We need the lowest plate of a small racing drone's frame. It clamps four arms from below and carries the battery. Datum is the frame's centre, nose towards −y.

The arms are at least 8 mm wide and run out at 45 degrees; at y = ±13 there is 12.7 mm between them. Their roots stop at y = ±8.5, which leaves a lane between them. M3 screws come up at (±20, ±22.8) and (±15.25, ±15.25), with heads 5.7 mm across underneath. Support the arms as far out as you can, but tape on them starts 36.6 mm from the centre.

An 80 g pack hangs below on a strap 15 mm wide and 1.2 mm thick, which crosses above the plate in the lane. Two rubber strips, 24 × 8 mm, sit underneath at y = ±13, and either may press upward with 20 N. Thickness is limited to 2 mm. Every gram counts. Dry outdoor use; 2,000 a year.

The part is flat and lightly loaded, so it is routed from 1.5 mm phenolic laminate with no tooling. At y = 13 the plate spans 12.7 mm between arm edges. With 20 N spread over that span, the moment is 20 × 12.7 / 8 = 32 N·mm, or 11 MPa in a strip 8 mm wide.

Two 3 × 17 mm slots let the 15 mm strap through. They stand 25 mm apart, and the strap pulls on the bridge between them. A 2 mm bar closes each slot on the outside.

Four ears follow the arms out to 35 mm from the centre, just short of the tape, because a longer clamp shortens the free arm. Between the ears the outline is cut back to save weight: to y = ±18 at front and rear, 1 mm beyond the rubber strips, and to x = ±17.5 at the sides. All eight screw holes are 3.2 mm.

The model, in FreeCAD:

```python
"""Bottom plate."""

import math
import FreeCAD as App
import Part
from FreeCAD import Vector

PLATE_T = 1.5
LANE = 17  # free for the battery strap, between the front and the rear arm roots
M3_CLEAR = 3.2
STANDOFF_X = 20
STANDOFF_Y = 22.8
STACK = 30.5  # M3 flight stack standard
EARS = [(19.9, -24.6, 3.4), (22.6, -21.9, 3.5), (21.5, -10.1, -4), (21.5, 10.1, -4), (22.6, 21.9, 3.5), (19.9, 24.6, 3.4)]
BOTTOM_OUTLINE = [(7, -26, -8), *EARS, (7, 26, -8)]  # front and rear edges
STRAP_BRIDGE = 25
STRAP_SLOT_W = 3
CORNERS = [(-1, -1), (1, -1), (1, 1), (-1, 1)]
STANDOFFS = [(a * STANDOFF_X, b * STANDOFF_Y) for a, b in CORNERS]
STACK_HOLES = [(a * STACK / 2, b * STACK / 2) for a, b in CORNERS]


def both_halves(half):
    return half + [(-x, y, r) for x, y, r in reversed(half) if x]


def band(discs):
    """The face inside a band that is laid round discs."""
    runs = []
    for (x0, y0, r0), (x1, y1, r1) in zip(discs, discs[1:] + discs[:1]):
        heading = math.atan2(y1 - y0, x1 - x0) - math.asin((r1 - r0) / math.hypot(x1 - x0, y1 - y0))
        out = Vector(math.sin(heading), -math.cos(heading), 0)
        runs.append((Vector(x0, y0, 0) + out * r0, Vector(x1, y1, 0) + out * r1, out))
    edges = []
    for (start, end, out), following, (x, y, r) in zip(runs, runs[1:] + runs[:1], discs[1:] + discs[:1]):
        middle = Vector(x, y, 0) + (out + following[2]).normalize() * r
        edges += [Part.LineSegment(start, end).toShape(), Part.Arc(end, middle, following[0]).toShape()]
    return Part.Face(Part.Wire(edges))


plate = band(both_halves(BOTTOM_OUTLINE)).extrude(Vector(0, 0, PLATE_T))

cutters = [Part.makeCylinder(M3_CLEAR / 2, PLATE_T, Vector(x, y, 0)) for x, y in STANDOFFS + STACK_HOLES]
for side in (-1, 1):
    slot_x = side * (STRAP_BRIDGE + STRAP_SLOT_W) / 2
    slot = band([(slot_x + a * (STRAP_SLOT_W / 2 - 1), b * (LANE / 2 - 1), 1) for a, b in CORNERS])
    cutters.append(slot.extrude(Vector(0, 0, PLATE_T)))

result = plate.cut(cutters)
Part.show(result)
```
